- Passes charging current from a dock's sprung contact to a robot's 14.4 V battery; the robot drives against it several times a day.
- Datum: the flat floor of a recess in the robot's plastic rear wall.
- Recess: round-ended, 24.6 mm long, 11.6 mm high and about 0.7 mm deep at its middle. The wall behind it is 1.4 mm thick.
- Two slots pass through the wall, each 4.84 mm long and 1.3 mm high, centred 5 mm above and 5 mm below the recess's middle.
- A lead is soldered on from inside.
- The robot may arrive a few millimetres to one side.
- Damp air and floor cleaner must not dull the face.
- 400,000 a year.

The robot never parks in quite the same spot, so the face is long sideways: 24 mm, nearly the whole recess, and 8 mm high. At 0.5 mm thick it lies about level with the wall round it.

Two tabs are bent back from the middle of the long edges. They are 5 mm wide and press into the 4.84 mm slots, which holds the contact at once. They reach 6 mm back, so 4.6 mm stands out behind the wall. There they are twisted to lock, and one takes the lead. No screw or rivet interrupts the face.

Brass C260 bends without cracking at these tight corners, conducts well and solders easily. At 400,000 a year a progressive die cuts and bends the part in one pass. Nickel and gold plating keeps the face bright and its resistance low in damp air.

The part in CadQuery (millimetres):

```python
"""Charging contact. Face on z = 0 to CONTACT_T; two tabs are bent down."""

import cadquery as cq

CONTACT_SIZE = (24, 9)
CONTACT_T = 0.5
CONTACT_TAB = (5, 6)

(length, width), (tab, drop), t = CONTACT_SIZE, CONTACT_TAB, CONTACT_T
edge = width / 2 + 0.25

tabs = (
    cq.Workplane("YZ")
    .polyline([
        (-edge - t, -drop), (-edge, -drop), (-edge, 0), (edge, 0),
        (edge, -drop), (edge + t, -drop), (edge + t, t), (-edge - t, t),
    ])
    .close()
    .extrude(tab / 2, both=True)
)
# inside of the bends, then outside
tabs = tabs.edges("|X").edges(">>Z[-2]").fillet(t)
tabs = tabs.edges("|X").edges(">>Z").fillet(2 * t)

contact = cq.Workplane("XY").slot2D(length, width - 1).extrude(t).union(tabs)

result = contact
```
